- Bracket on which the lever of a draw latch turns, riveted to a wooden wall.
- Origin on the wall under the lever's pin; y up, z out.
- Pin: 2 mm diameter, along x, at z 5.4. It pulls up with 240 N, 420 N at worst.
- Rivets: 2.5 mm, at y −6 and −18.5.
- Lever: a channel, 11.1 between its sides, its web's inner face at z 10.8. Shut, its sides (outer width 13.5) reach down to y −17.5 and must come to rest at z 1.2.
- Lifted by 90°, its nose, then flat from y 3 to 4.4, must also stop at z 1.2.
- The loop's wire ends enter the lever at y −15, z 6, with their tips 8 apart, and need free space.
- Bare steel stains this wood.
- 6,000 a year.

The lever must stop at z 1.2 in both positions, so the sheet is 1.2 mm thick and the base plate itself is both stops. Its lower part widens to 13.5 mm under the lever's sides. Its upper end runs to y 4.5, under the lifted nose.

It is mild steel from a progressive die, brass plated after stamping so that cut edges are covered too.

Two ears are bent up, 10.5 mm over the outside, with 0.3 mm a side to the lever. They end at y −10.5, because the loop's tips would strike them further down. Notches of 1.2 mm free the bends from the wide plate.

The pin holes are 2.1 mm. At worst each ear takes 210 N. The 1.65 mm of metal above the hole shears at 210 / (2 × 1.65 × 1.2) = 53 MPa.

The model, in CadQuery:

```python
"""Latch base. The origin lies on the wall, under the lever's pin."""

import cadquery as cq

rivet_hole = 2.6
latch_w = 13.5
rivet_pitch = 12.5
latch_t, latch_r = 1.2, 0.6
pin_out = 5.4
pin_hole = 2.1
eye_r = 2.7
eye_corner = 2.5
relief = 1.2  # a notch at the end of each side bend
channel_w, ear_root, plate_end, plate_rivet = 10.5, 10.5, 22.5, 6  # the latch base
plate_top = 4.5  # its top end is the lever's upper stop and stands a little above the lever

ear_h = pin_out + eye_r
channel_l = eye_r + ear_root

inside = (
    cq.Workplane("XY", origin=(0, -ear_root, latch_t))
    .box(channel_w - 2 * latch_t, channel_l, ear_h, centered=(True, False, False))
    .edges("|Y and <Z")
    .fillet(latch_r)
)
channel = (
    cq.Workplane("XY", origin=(0, -ear_root, 0))
    .box(channel_w, channel_l, ear_h, centered=(True, False, False))
    .edges("|Y and <Z")
    .fillet(latch_r + latch_t)
    .cut(inside)
    .edges("|X and >Z")
    .fillet(eye_corner)
)

strip = (
    cq.Workplane("XY", origin=(0, -plate_end, 0))
    .box(
        channel_w - 2 * (latch_t + latch_r),
        plate_top + plate_end,
        latch_t,
        centered=(True, False, False),
    )
    .edges("|Z")
    .fillet(1)
)
foot = (
    cq.Workplane("XY", origin=(0, -plate_end, 0))
    .box(latch_w, plate_end - ear_root - relief, latch_t, centered=(True, False, False))
    .edges("|Z")
    .fillet(2)
)

rivet_holes = (
    cq.Workplane("XY")
    .pushPoints([(0, -plate_rivet), (0, -plate_rivet - rivet_pitch)])
    .circle(rivet_hole / 2)
    .extrude(2 * latch_t, both=True)
)
pin = (
    cq.Workplane("YZ", origin=(0, 0, pin_out))
    .circle(pin_hole / 2)
    .extrude(channel_w, both=True)
)

result = channel.union(strip.union(foot)).cut(rivet_holes).cut(pin)
```
